Eighteen times a year a pipe robot's wheel pair needs a housing for its bevel gears and axle. From the axle's axis and the pair's middle plane: the motor block's face lies 34 mm back, with a 33.96 mm square nose 8 mm long and an M3 thread in each side of it, 30 mm back and 7.5 mm up; the bevel wheel is 32.7 mm across; two flanged bearings, 8 × 16 × 5 with 18 mm flanges, have their flanges' inner faces 20.5 mm out; and the wheel hubs start 20 mm out, with a hollow 41 mm wide round the bearings. The two wheels together press with up to 600 N, and the case must keep its grease in, in damp air.

I want one closed box with a single joint, so the case is hollowed from its mouth out of solid 6061 and slides over the motor block's nose. Two M3 screws hold it there. The bevel wheel goes in first, through the mouth, and the axle through a bearing seat.

The room is 34 mm square with 6.5 mm corners, which a long cutter can reach down. It clears the bevel wheel by 0.65 mm. Walls are 2 mm at the sides and the end, and 2.5 mm above and below, so the body is 38 mm wide and stays 1 mm off the hubs.

A 2 mm wall is short for a bearing. A 22 mm boss therefore stands 1.5 mm out on each side, inside the hub's hollow, and makes the seat 3.5 mm long. With the load shared, that is 300 / (16 × 3.5) = 5 MPa. Both seats are bored in line from one side, so the axle runs free. Anodising leaves the seats masked.

The model, in FreeCAD:

```python
"""Gear case."""

import FreeCAD as App
import Part
from FreeCAD import Vector

LEAD_IN = 0.4  # chamfer of bores, spigots and shaft ends
PRESS = 0.012  # off a ball bearing's seat, N7
CLEAR = {3: 3.4, 4: 4.5, 5: 5.5}  # ISO 273 medium
EASE = 0.3  # chamfer of small bores and journals
F688 = (8, 16, 5, 10.6, 18, 1)
ARM_GAP = 38
BLOCK_FRONT = -34
NOSE_L = 8
CASE_TIP, CASE_H, CASE_W = 19.5, 39, ARM_GAP
CASE_END, CASE_ROOM, CASE_ROOM_R = 2, 34, 6.5
CASE_BOSS_D, CASE_BOSS = 22, 1.5  # round the axle's bearings, inside the hubs
SEAT_Z = CASE_W / 2 + CASE_BOSS
NOSE_SCREW = (BLOCK_FRONT + NOSE_L / 2, 7.5)  # under the tyres
UP, DOWN = Vector(0, 0, 1), Vector(0, 0, -1)


def bore(shape, places, d, depth, lead=LEAD_IN):
    """Flat-bottomed bores with a lead-in."""
    for point, direction in places:
        shape = shape.cut(Part.makeCylinder(d / 2, depth, point, direction))
        if lead:
            shape = shape.cut(Part.makeCone(d / 2 + lead, d / 2, lead, point, direction))
    return shape


def case_room(depth, side=CASE_ROOM):
    room = Part.makeBox(depth, side, side, Vector(BLOCK_FRONT, -side / 2, -side / 2))
    return room.makeFillet(CASE_ROOM_R, [e for e in room.Edges if e.BoundBox.XLength > depth / 2])


length = CASE_TIP - BLOCK_FRONT
part = Part.makeBox(length, CASE_H, CASE_W, Vector(BLOCK_FRONT, -CASE_H / 2, -CASE_W / 2))
part = part.fuse(Part.makeCylinder(CASE_BOSS_D / 2, 2 * SEAT_Z, Vector(0, 0, -SEAT_Z))).removeSplitter()
part = part.cut(case_room(length - CASE_END))

mouth = []
for e in part.Edges:
    c = e.CenterOfMass
    if abs(c.x - BLOCK_FRONT) < 0.001 and max(abs(c.y), abs(c.z)) < CASE_ROOM / 2 + 0.1:
        mouth.append(e)
part = part.makeChamfer(LEAD_IN, mouth)

part = bore(part, [(Vector(0, 0, SEAT_Z), DOWN), (Vector(0, 0, -SEAT_Z), UP)], F688[1] - PRESS, SEAT_Z, EASE)
part = bore(part, [(Vector(*NOSE_SCREW, CASE_W / 2), DOWN)], CLEAR[3], CASE_W, 0)

result = part.removeSplitter()
Part.show(result)
```
